- Moving half of a telescoping side in a crawler of at most 25 g. One end holds a hinge pin, the other carries a motor along two rods.
- Datum: pin axis, underside z = 0, x along the arm, +y toward the robot's middle.
- Pin: 2.5 mm, ground; it must not turn in the arm. The next part's face is at z 2.3 and needs 0.3 mm of play.
- Motor: 2.8 × 2.8 × 6 mm, axis at y 0, z 5.9, outer end at x 23.8. Its flat tail, 1.2 mm wide, leaves upward.
- Rods: 0.8 mm, at y ±5, z 5.9. They may be 0.3 mm out of parallel.
- Sensor: 3.9 × 2.5 × 0.85 mm, facing a magnetic strip at y 3.65, z 3.25, across 0.5 mm. Its tail also leaves upward.
- A 0.25 mm retrieval thread ties on.
- Loads: 0.3 N from the motor; 0.16 N at 35 mm from the pin.
- Damp air. Twenty a year.

Two heights have to be joined: a hinge under z 2 and a motor at z 5.9. A flat arm, 6 × 2 mm, therefore rises into a housing 8.5 mm high. Powder-printed PA12 gives this shape without a mould; the eye and lugs are then machined.

Bending is worst beside the pin: 0.16 N × 35 mm over 3.5 × 2² / 6 mm³ is about 2.4 MPa, which is little for nylon. The eye is reamed to 2.47 mm, so the pin presses in with 0.03 mm and can't turn.

Two close bores would bind on rods that aren't parallel. The inner lug, 6 mm long, does the guiding with a 0.85 mm bore. The outer one is 2 mm long and slotted sideways by 0.3 mm each way, so it only keeps the housing level.

The motor drops into a 3.2 mm pocket from above, on to a small key that sets it lengthwise. A notch across the top and a slit beside it give both tails a bed for glue. A 1 mm hole takes the thread.

The part in CadQuery (millimetres):

```python
"""Stride arm. Flat arm from the pivot eye to the housing of the stride motor."""

import cadquery as cq

EDGE = 0.3  # radius on printed edges
LEAD_IN = 0.2  # chamfer at the mouth of a bore
POCKET_PLAY = 0.4  # glue room round a bought part in a printed pocket
MOTOR_SIDE, MOTOR_LENGTH, MOTOR_CAP = 2.8, 6, 1.9
MOTOR_POCKET = MOTOR_SIDE + POCKET_PLAY
KEY_WIDTH, KEY_HEIGHT = 0.5, 0.35  # in a corner of the pocket, between the motor's caps and clear of its tube
KEY_LENGTH = MOTOR_LENGTH - 2 * MOTOR_CAP - POCKET_PLAY
ROD_BORE = 0.85
SENSOR_LENGTH, SENSOR_WIDTH, SENSOR_THICK = 3.9, 2.5, 0.85  # chip 0.6, flex 0.2 and tape 0.05
ARM_THICK = 2
EYE_BORE = 2.47
STRIDE_Z, STRIDE_ROD_Y = 5.9, 5
ARM_WIDTH, ARM_LENGTH, HOUSING_TOP, HEEL_R, THROAT_R = 6, 23.8, 8.5, 3.5, 2
HOUSING_X = ARM_LENGTH - MOTOR_LENGTH / 2
LUG_REACH, LUG_Z, LUG_TOP, OUTER_LUG, OUTER_LUG_X = 6.2, 4.7, 7.3, 2, 21.1
INNER_LUG = MOTOR_LENGTH
LUG_FLOAT = 0.3  # the outer lug is slotted by this each way, so the two rods needn't be parallel
SIDE_HOLE, SIDE_HOLE_AT, SIDE_HOLE_DEPTH = 0.5, (17.5, -ARM_WIDTH / 2, 1.6), 1
TAIL_SLOT, POCKET_FLOOR = 1.6, STRIDE_Z - MOTOR_SIDE / 2
STRIDE_SENSOR_Z, STRIDE_SENSOR_FACE = LUG_Z - (SENSOR_WIDTH + POCKET_PLAY) / 2, ARM_WIDTH / 2 + 0.15
TETHER_EYE, TETHER_EYE_AT = 1, (12, -1.5)  # the retrieval thread is tied through it on one arm


def led_in_bore(d, depth):
    """A bore with its lead-in, down from the origin."""
    return (
        cq.Workplane("XZ")
        .polyline([(0, 0), (d / 2 + LEAD_IN, 0), (d / 2, -LEAD_IN), (d / 2, -depth), (0, -depth)])
        .close()
        .revolve(360, (0, 0, 0), (0, 1, 0))
    )


start = ARM_LENGTH - MOTOR_LENGTH
arm = (
    cq.Workplane("XZ")
    .moveTo(0, 0)
    .lineTo(ARM_LENGTH - HEEL_R, 0)
    .tangentArcPoint((ARM_LENGTH, HEEL_R), relative=False)
    .lineTo(ARM_LENGTH, HOUSING_TOP)
    .lineTo(start, HOUSING_TOP)
    .lineTo(start, ARM_THICK + THROAT_R)
    .tangentArcPoint((start - THROAT_R, ARM_THICK), relative=False)
    .lineTo(0, ARM_THICK)
    .close()
    .extrude(ARM_WIDTH / 2, both=True)
    .union(cq.Workplane("XY").circle(ARM_WIDTH / 2).extrude(ARM_THICK))
)
# All but the edges across the arm and the seams of the eye, at x = 0
arm = arm.edges("not |Y").filter(lambda e: abs(e.Center().x) > 0.01).fillet(EDGE)

# A long lug on the inner rod guides the housing; a short, slotted one on the outer rod only keeps it level
for x, reach, length, end in (
    (HOUSING_X, LUG_REACH, INNER_LUG, ">Y"),
    (OUTER_LUG_X, -LUG_REACH - LUG_FLOAT, OUTER_LUG, "<Y"),
):
    lug = (
        cq.Workplane("XY", origin=(x, reach / 2, (LUG_Z + LUG_TOP) / 2))
        .box(length, abs(reach), LUG_TOP - LUG_Z)
        .faces(end)
        .edges("|X")
        .fillet(2 * EDGE)
    )
    arm = arm.union(lug)
arm = arm.cut(
    led_in_bore(ROD_BORE, INNER_LUG)
    .rotate((0, 0, 0), (0, 1, 0), -90)
    .translate((start, STRIDE_ROD_Y, STRIDE_Z))
)
for flare, depth, taper in ((0, OUTER_LUG, 0), (2 * LEAD_IN, LEAD_IN, 45)):
    arm = arm.cut(
        cq.Workplane("YZ", origin=(OUTER_LUG_X - OUTER_LUG / 2, -STRIDE_ROD_Y, STRIDE_Z))
        .slot2D(2 * LUG_FLOAT + ROD_BORE + flare, ROD_BORE + flare)
        .extrude(depth, taper=taper)
    )

# The motor drops into a pocket with a flared mouth, on to the key that sets it lengthwise
side = [
    (MOTOR_POCKET / 2, POCKET_FLOOR),
    (MOTOR_POCKET / 2, HOUSING_TOP - EDGE),
    (MOTOR_POCKET / 2 + EDGE, HOUSING_TOP),
]
arm = arm.cut(
    cq.Workplane("YZ", origin=(HOUSING_X, 0, 0))
    .polyline(side + [(-y, z) for y, z in side[::-1]])
    .close()
    .extrude(MOTOR_LENGTH / 2, both=True)
)
arm = arm.union(
    cq.Workplane("XY", origin=(HOUSING_X, -MOTOR_POCKET / 2, POCKET_FLOOR))
    .box(KEY_LENGTH, KEY_WIDTH, KEY_HEIGHT, centered=(True, False, False))
)

# Notch across the top; the tail is bedded in glue on its floor
arm = arm.cut(
    cq.Workplane("XY", origin=(HOUSING_X, 0, LUG_TOP))
    .rect(TAIL_SLOT, ARM_WIDTH)
    .extrude(HOUSING_TOP)
)

# Seat of the stride sensor, and a slit for its tail up through the lug's root, which runs into the notch; both are open toward the throat
arm = arm.cut(
    cq.Workplane("XY", origin=(HOUSING_X + SENSOR_LENGTH / 2 - MOTOR_LENGTH / 2, STRIDE_SENSOR_FACE, STRIDE_SENSOR_Z))
    .box(MOTOR_LENGTH, 2 * SENSOR_THICK, SENSOR_WIDTH + POCKET_PLAY)
)
slit = ARM_WIDTH / 2 - STRIDE_SENSOR_FACE + SENSOR_THICK
arm = arm.cut(
    cq.Workplane("XY", origin=(HOUSING_X - TAIL_SLOT / 2 - MOTOR_LENGTH, ARM_WIDTH / 2 - slit, STRIDE_SENSOR_Z))
    .box(MOTOR_LENGTH, slit, HOUSING_TOP, centered=False)
)

# Eye for the retrieval thread
arm = arm.cut(led_in_bore(TETHER_EYE, ARM_THICK).translate((*TETHER_EYE_AT, ARM_THICK)))

# Small hole in the outer side, under the throat
arm = arm.cut(
    cq.Workplane("XZ", origin=SIDE_HOLE_AT).circle(SIDE_HOLE / 2).extrude(-SIDE_HOLE_DEPTH)
)
arm = arm.cut(led_in_bore(EYE_BORE, ARM_THICK).rotate((0, 0, 0), (1, 0, 0), 180))

result = arm
```
